A nitrogen cabinet for photomask pods has two door openings, one above the other. One rail closes the front over the upper opening, and one closes it under the lower.

- 880 mm between the door jambs, flush with their front faces
- 45 mm from the opening's edge to the cabinet's top or bottom edge
- At the bottom, the floor starts 30 mm behind the front face, level with the opening's edge; at the top, rack posts stand 30 mm behind the face
- The door's hollow seal, squeezed from 16 to 12 mm, bears 13 to 30 mm from the opening's edge. All round, a door's seal pushes with about 240 N over 3.37 m, so about 60 N falls on this rail
- A door switch 29 mm high sits behind the lower rail
- Gas-tight seams; pods and gloved hands pass the edge
- 240 a year

An angle of 1.5 mm 304 sheet, laser-cut, folded once and TIG-welded in place, does both jobs. Turned over, the top rail becomes the bottom one, so there is one part to make.

The upright leg is 45 mm high and fills the front from the opening to the cabinet's edge. The fold lies at the opening, so hands and pods meet a 3 mm radius there and not a cut edge. The seal starts 13 mm from that edge, well on the flat.

The other leg runs back 30 mm. It meets the floor at the bottom and the posts at the top, and it stiffens the face. With both legs the section has about 8,800 mm⁴, so 60 N spread over 880 mm bows it by 5 × 60 × 880³ / (384 × 200,000 × 8,800) = 0.3 mm. That is little beside the seal's 4 mm of squeeze.

CAD program (OpenSCAD, mm):

```openscad
// End rail.

$fn = 96;

SHEET = 1.5;
WIDTH = 1000;
JAMB = 60;
END_RAIL = 45;
FRAME_D = 30;
OPENING = WIDTH - 2 * JAMB;

BEND = 2 * SHEET;  // outside radius of the bend; the inside radius is SHEET

// Points of an arc about the centre of the bend.
function bend_arc(r, from, to, steps = $fn / 4) =
    [for (i = [0 : steps])
        let (a = from + (to - from) * i / steps)
        [BEND + r * cos(a), BEND + r * sin(a)]];

// The section of a sheet with one square bend, its outer faces on the axes.
module folded(width, height) {
    polygon(concat(
        [[width, 0], [width, SHEET]],
        bend_arc(BEND - SHEET, 270, 180),
        [[SHEET, height], [0, height]],
        bend_arc(BEND, 180, 270)
    ));
}

module rail() {
    rotate([90, 0, 90])
        linear_extrude(height = OPENING, center = true)
            folded(FRAME_D, END_RAIL);
}

rail();
```
